A prosthetic thumb swings over the palm about a hinge at its root. One part joins thumb and palm there, and swings the thumb open again when its cord goes slack.
- Motion: 0 to 90 degrees, thousands of times.
- Palm down, the thumb's weight makes 7 N mm about the hinge; it may sag 8 degrees at most.
- Holding the joint at 90 degrees may take no more than 180 N mm from the cord.
- Four 2.5 mm pins lock the part, two in the palm and two in the thumb. From the middle of the hinge line they stand 14 mm to either side along it, and 5.5 mm to either side across it.
- Room: 40 mm along the hinge and 12 mm to each side of it. Beyond that the thumb and palm bear on each other and take the side loads.
- Skin sweat and indoor air; ten a year.

Sag and closing torque bracket the stiffness: at least 7 / 0.14 = 50 N mm a radian, and at most 180 / 1.57 = 115. A flat strip of 95 Shore A polyurethane, with a modulus of 44 MPa, can be hinge and spring together.

I take 2 mm sheet with 6 mm free between the two sides. Counting only the width of the tabs, 44 × 16 × 2³ / 12 / 6 gives 78 N mm a radian, so the thumb sags 5 degrees and needs upwards of 123 N mm at 90. The web between the tabs is held at neither edge, and bends along with them for some 3 mm beside each at most, half its free length. That makes 22 mm in all: 44 × 22 × 2³ / 12 / 6 gives 108 N mm a radian, or 169 N mm at 90, still under the 180. The strain there is 26%, which this rubber stands.

The web is 36 mm wide. On each side it runs into two tabs, 8 mm wide and 7 mm long, round the pins. Being 28 mm apart, they steady the thumb against twist, and the palm and thumb stay solid between them. The inner corners, where a tear would start, are rounded to 0.7 mm.

Laser cutting from sheet needs no die, which ten pieces a year would not repay.

CAD program (CadQuery, mm):

```python
"""Root flexure."""

import cadquery as cq

WEB = 6
WEB_Z = -0.8
TAB = 7
TAB_CORNER = 1
TAB_ROOT = 0.7
TAB_PITCH = 28
PIN_D = 2.5
PIN_AT = 5.5
FLEXURES = {  # web width, tab width, tabs a side, sheet
    "knuckle": (10, 10, 1, 2), "wide": (11, 11, 1, 2.5), "narrow": (8, 8, 1, 2.5), "pinch": (9, 9, 1, 3), "thumb": (13, 13, 1, 3), "root": (36, 8, 2, 2)}


def pin_spots(kind):
    count = FLEXURES[kind][2]
    return [((k - (count - 1) / 2) * TAB_PITCH, side * PIN_AT) for side in (-1, 1) for k in range(count)]


kind = "root"

web, tab, count, sheet = FLEXURES[kind]
plan = cq.Workplane("XY", origin=(0, 0, WEB_Z))
part = (
    plan.rarray(TAB_PITCH, 1, count, 1)
    .rect(tab, WEB + 2 * TAB)
    .extrude(sheet / 2, both=True)
    .edges("|Z")
    .chamfer(TAB_CORNER)
    .union(plan.box(web, WEB, sheet))
)
roots = part.edges("|Z").filter(
    lambda e: abs(e.Center().y) < WEB and abs(e.Center().x) < web / 2 - TAB_ROOT
)
if roots.size():
    part = roots.fillet(TAB_ROOT)

result = (
    part.faces(">Z")
    .workplane(origin=(0, 0, 0))
    .pushPoints(pin_spots(kind))
    .hole(PIN_D)
)
```
